We need a small housing for the radio receiver on top of the guide robot's head, 20 a year. Take as datum the point on the head's skin under the middle of the box, with x running downhill to the rear and z square to the skin.

The skin is domed. It falls away about 6 mm by x = 42, and less toward the front. Two M4 screws come up through it from inside, square to the surface, and stand 8 mm proud: one at x = -31, leaning 4 degrees forward, and one at x = 30.5, leaning 13 degrees rearward.

The radio is 50 x 40 x 11 mm and is glued in. Its two sockets face rearward, 24 mm apart, 6 mm below its top, and reach 35.5 mm from its middle. The plugs are 6.3 x 4.2 mm and must go in from outside. The box is in plain sight, indoors; it carries only knocks.

This is a visible cover with a curved foot, needed 20 times a year, so I print it in ABS, roof down, then fill and paint it. The outside is 80 x 56 mm and 18 mm high, with 6 mm corners and a 3 mm round along the top edge. Side walls are 4 mm and the roof 3 mm, which leaves 72 x 48 mm inside for the radio under the roof.

I run the walls below the datum and cut them with the head's own surface, grown by 0.18 mm, so the foot follows the dome without rocking. Two 13 mm posts at x = -32 and 32 rise into the roof. Each has a 5 mm hole for a threaded insert, drawn along its screw's own lean; a straight hole would bind on the rear screw. The posts clear the radio's ends by 0.5 mm. Two 9 x 7 mm windows in the rear wall let the plugs through.

The model, in CadQuery:

```python
"""Crown box."""

import math
import cadquery as cq

HEAD_R = 262
HEAD_UP = ((195, 20), (102, 50), (435, 20))
CROWN_BOX_Y, CROWN_BOX = 180, (80, 56, 18)
CROWN_SCREW_YS = (150, 208)  # how far the screws lie behind the head's axis
RADIO_PORTS = [(12, 9), (-12, 9)]
SKIN = 3
Z = cq.Vector(0, 0, 1)
SIDES = (1, -1)


def polar(r, degrees):
    return r * math.cos(math.radians(degrees)), r * math.sin(math.radians(degrees))


def posts(points, d, z0, z1):
    return cq.Workplane("XY", origin=(0, 0, z0)).pushPoints(points).circle(d / 2).extrude(z1 - z0)


def disc(d, z0, z1):
    return posts([(0, 0)], d, z0, z1)


def head_arcs(arcs, inset=0):
    """Start, middle and end of each arc of the head's profile."""
    r, z, turned, out = HEAD_R - inset, 0, 0, []
    for radius, sweep in arcs:
        spots = [polar(radius - inset, turned + sweep * k / 2) for k in range(3)]
        out.append([(r + u - spots[0][0], z + v - spots[0][1]) for u, v in spots])
        (r, z), turned = out[-1][-1], turned + sweep
    return out


def on_crown(x, y):
    """The plane that touches the top of the head above x, y; its X runs downhill."""
    r, turned = math.hypot(x, y), 0
    for (radius, sweep), (start, _, end) in zip(HEAD_UP, head_arcs(HEAD_UP)):
        if r >= end[0]:
            u, v = polar(radius, turned)
            angle, out = math.acos((r - start[0] + u) / radius), cq.Vector(x / r, y / r, 0)
            return cq.Plane(
                origin=(x, y, start[1] - v + radius * math.sin(angle)),
                xDir=out * math.sin(angle) - Z * math.cos(angle),
                normal=out * math.cos(angle) + Z * math.sin(angle),
            )
        turned += sweep


def head_form(inset=0):
    """The head above its widest line."""
    up = head_arcs(HEAD_UP, inset)
    profile = cq.Workplane("XZ").moveTo(*up[0][0])
    for _, middle, end in up:
        profile = profile.threePointArc(middle, end)
    return profile.lineTo(0, up[-1][-1][1]).lineTo(0, 0).close().revolve(360, (0, 0, 0), (0, 1, 0))


length, width, height = CROWN_BOX
crown = on_crown(0, CROWN_BOX_Y).location

cavity = (
    cq.Workplane("XY", origin=(0, 0, -12))
    .rect(length - 8, width - 8)
    .extrude(height + 12 - SKIN)
    .edges("|Z")
    .fillet(3)
)
part = (
    cq.Workplane("XY", origin=(0, 0, -12))
    .rect(length, width)
    .extrude(height + 12)
    .edges("|Z")
    .fillet(6)
    .faces(">Z")
    .edges()
    .fillet(3)
    .cut(cavity)
    .union(posts([(s * 32, 0) for s in SIDES], 13, -12, height - 1))
    .cut(head_form(-0.18).val().moved(crown.inverse))
)
for y in CROWN_SCREW_YS:
    part = part.cut(disc(5, -3, 10).val().moved(crown.inverse * on_crown(0, y).location))

ports = cq.Workplane("YZ").pushPoints(RADIO_PORTS).rect(9, 7).extrude(length).edges("|X").fillet(1.5)

result = part.cut(ports)
```
